Seven 50 ml tubes press on this support in a centrifuge bucket, each with about 3.5 kN at full speed. Take the bucket's pivot axis as zero height and its middle as centre. The tubes are 29.3 mm across with a 15 mm cone, and their tips stand at −67 mm. One is central, two are 46 mm from it along the bucket, and four are at 29 mm across by 23 mm along. The cavity measures 135 × 106 mm, narrows to about 94 mm at its ends, and has radii of 13 mm in its corners and 12 mm round the floor. Its floor is lowest in the middle, at −79.4 mm, and curves up with radii of 70 mm across and 218.4 mm along. Three guide plates, about 130 g together, rest on top at −40.5 mm and add about 6 kN at full speed. A handle, 19 mm wide and 4 mm thick, passes beneath and up both sides 44 mm from the centre. Its legs, over which the support is slipped, have barbs inside, 8 mm wide and up to 1.5 mm proud, and a rib outside, 1.65 mm proud. Lifted out, the tubes must stand on a bench. Autoclaving at 121 °C is routine. 1,200 a year.

Thin-walled cones split if only their tips are held, so each tube gets a cup for its whole cone. Over a 29.6 mm circle, 3.5 kN is only 5 MPa.

A solid block 34 mm high would sink in moulding. I use a 3 mm deck and 3 mm cups on ribs, in PP-GF30 for stiffness, with the ribs along the mould's pull and 0.7° draft.

The underside follows the bucket's floor but is cut flat at −74.5 mm. That leaves about 51 × 92 mm to stand on. The price is that the flat hangs up to 5 mm clear of the floor, so the ribs must bridge it. Ten cross ribs, 3.8 mm thick at 11.5 mm pitch, do this together with three lengthwise ones. The highest pressure is expected at the flat's edge and is still to be tested.

A groove and two side slots let the handle pass, with ways for its barbs.

CAD program (FreeCAD, mm):

```python
"""Base 50."""

import FreeCAD as App
import Part
from FreeCAD import Vector
from math import radians, sqrt, tan

PIVOT_R = 139
BREAK = 0.5  # the usual chamfer
SIDE_SLOPE = 0.1
RIDGE_R = 120
ROOM_L = 67.5
ROOM_W = 53.5
ROOM_R = 13
FLOOR_AT = 218.4
FLOOR_R = 70
FLOOR_FILLET = 12
BASE_Z = -40.5
DRAFT = 0.7
SOLE_Z = -74.5  # the flat on which an adapter stands on the bench, about 50 x 90
BASE_WALL = 3  # deck, cups and the ribs that bear on the bucket's floor
CROSS_RIBS, CROSS_RIB_PITCH, CROSS_RIB_T = 5, 11.5, 3.8  # on each side of the strap; they bridge the sole under the 50 ml cups
TAB_W = 19
TAB_T = 4
TAB_AT = 44
HOOK = 1.5
HOOK_W = 8
PLAY = 0.15
CATCH = (2 * (HOOK + PLAY), HOOK_W + 4 * PLAY)
SLOT = (TAB_T + HOOK + 3 * PLAY, TAB_W + 4 * PLAY)  # a leg has room to spring outward
SLOTS = [(side * (TAB_AT - PLAY + SLOT[0] / 2), 0) for side in (-1, 1)]
HOLE_50 = 30.3
PLACES_50 = [(0, 0), (0, 46), (0, -46), *[(x, y) for x in (-29, 29) for y in (-23, 23)]]
CONE_50 = (29.6, 5, 15, -67)


def normals(corners):
    """The outward normals of the sides before and after each corner of a convex, counterclockwise outline."""
    after = []
    for a, b in zip(corners, corners[1:] + corners[:1]):
        after.append(Vector(b[1] - a[1], a[0] - b[0], 0).normalize())
    return list(zip(after[-1:] + after[:-1], after))


def offset(corners, grow):
    """The corners of an outline whose sides are moved outward."""
    moved = []
    for (x, y, *radius), (a, b) in zip(corners, normals(corners)):
        step = (a + b) * (grow / (1 + a.dot(b)))
        moved.append((x + step.x, y + step.y, *[r + grow for r in radius]))
    return moved


def rounded(corners, z):
    """A wire at height z from its corners, (x, y) or (x, y, radius)."""
    bends = []
    for (x, y, *radius), (a, b) in zip(corners, normals(corners)):
        corner = Vector(x, y, z)
        if radius:
            r = radius[0]
            centre = corner - (a + b) * (r / (1 + a.dot(b)))
            bends.append((centre + a * r, centre + (a + b).normalize() * r, centre + b * r))
        else:
            bends.append((corner,))
    edges = []
    for bend, following in zip(bends, bends[1:] + bends[:1]):
        if len(bend) == 3:
            edges.append(Part.Arc(*bend).toShape())
        edges.append(Part.LineSegment(bend[-1], following[0]).toShape())
    return Part.Wire(edges)


def tapered(corners, z, height, taper):
    """A prism from z that narrows along its height, or widens if taper is negative."""
    end = offset(corners, -abs(height) * tan(radians(taper)))
    return Part.makeLoft([rounded(corners, z), rounded(end, z + height)], True, True)


def rectangle(x, y, length, width):
    """The corners of a rectangle about (x, y)."""
    return [(x + i * length / 2, y + j * width / 2) for i, j in ((-1, -1), (1, -1), (1, 1), (-1, 1))]


def quartered(corners):
    """An outline that is symmetric about both axes, from the corners of its first quarter."""
    half = corners + [(-x, y, r) for x, y, r in corners[::-1] if x]
    return half + [(x, -y, r) for x, y, r in half[::-1] if y]


def room_outline(grow=0):
    return offset(quartered([(ROOM_W, 0, RIDGE_R), (ROOM_W - SIDE_SLOPE * ROOM_L, ROOM_L, ROOM_R)]), grow)


def dish():
    """What lies above the bucket's floor: swung out, the floor is part of a ring about the rotor's axis."""
    y = FLOOR_R - FLOOR_AT
    start, end = Vector(-FLOOR_R, y, PIVOT_R), Vector(FLOOR_R, y, PIVOT_R)
    arc = Part.Arc(start, Vector(0, y - FLOOR_R, PIVOT_R), end).toShape()
    face = Part.Face(Part.Wire([arc, Part.makeLine(end, start)]))
    return face.revolve(Vector(0, 0, PIVOT_R), Vector(1, 0, 0), 180)


def room():
    """The bucket's cavity below the deck's top, with some play."""
    depth = BASE_Z + FLOOR_AT - PIVOT_R + 1
    cavity = tapered(room_outline(-BREAK), BASE_Z, -depth, DRAFT).common(dish())
    edges = [e for f in cavity.Faces if isinstance(f.Surface, Part.Toroid) for e in f.Edges]
    return cavity.makeFillet(FLOOR_FILLET, edges)


def strap():
    """The room between the handle's legs."""
    radius, centre = FLOOR_R - BREAK - TAB_T, PIVOT_R + FLOOR_R - FLOOR_AT
    knee = centre - sqrt(radius**2 - TAB_AT**2)
    bottom = SOLE_Z + BREAK + TAB_T
    legs = Part.makeBox(2 * TAB_AT, 2 * TAB_W, BASE_Z - bottom, Vector(-TAB_AT, -TAB_W, bottom))
    legs = legs.common(Part.makeCylinder(radius, 4 * TAB_W, Vector(0, -2 * TAB_W, centre), Vector(0, 1, 0)))
    return legs.makeFillet(7, [e for e in legs.Edges if abs(e.CenterOfMass.z - knee) < 0.01])


def turned(corners, places):
    """A solid of revolution at each place, from the corners (radius, z) of its profile."""
    points = [Vector(x, 0, z) for x, z in corners]
    solid = Part.Face(Part.makePolygon(points + points[:1])).revolve(Vector(0, 0, 0), Vector(0, 0, 1), 360)
    return [solid.translated(Vector(x, y, 0)) for x, y in places]


def base(places, hole, top_d, end_d, length, end_z, cross):
    """A deck with a cup for each tube's whole cone, on ribs that fit the bucket's floor. The handle's strap lies in a groove under it."""
    seat = [(0, end_z), (end_d / 2, end_z), (top_d / 2, end_z + length), (hole / 2 + 0.2, BASE_Z), (0, BASE_Z)]
    cup = [(max(x, 0), z) for x, z in offset(seat, BASE_WALL)]
    columns = sorted({x for x, y in places})
    ribs = [rectangle(0, y, 2 * ROOM_W, CROSS_RIB_T) for y in cross]
    ribs += [rectangle(x, 0, BASE_WALL, 2 * ROOM_L) for x in columns]
    ribs += [rectangle(x, y, SLOT[0] + 2 * BASE_WALL + HOOK, SLOT[1] + 2 * BASE_WALL) for x, y in SLOTS]

    height = BASE_Z - BASE_WALL - SOLE_Z
    cores = tapered(room_outline(-BREAK - BASE_WALL), SOLE_Z, height, DRAFT)
    for rib in ribs:
        cores = cores.cut(tapered(rib, SOLE_Z, height, -DRAFT))
    for solid in turned(cup, places):
        cores = cores.cut(solid)

    depth = SOLE_Z - BASE_Z
    groove = tapered(rectangle(0, 0, 2 * SLOTS[1][0] + SLOT[0], SLOT[1]), BASE_Z, depth, -DRAFT)
    groove = groove.cut(strap().common(tapered(rectangle(0, 0, 2 * (TAB_AT - PLAY), 3 * TAB_W), BASE_Z, depth, DRAFT)))
    # Ways for the barbs
    for x in (-TAB_AT, TAB_AT):
        groove = groove.fuse(tapered(rectangle(x, 0, *CATCH), BASE_Z, depth, -DRAFT))
    groove = groove.removeSplitter()

    part = room().common(Part.makeBox(2 * ROOM_W, 2 * ROOM_L, ROOM_L, Vector(-ROOM_W, -ROOM_L, SOLE_Z)))
    part = part.cut(cores).cut(groove)
    for solid in turned(seat, places):
        part = part.cut(solid)
    return part.removeSplitter()


result = base(PLACES_50, HOLE_50, *CONE_50, [k * CROSS_RIB_PITCH for k in range(-CROSS_RIBS, CROSS_RIBS + 1) if k])
Part.show(result)
```
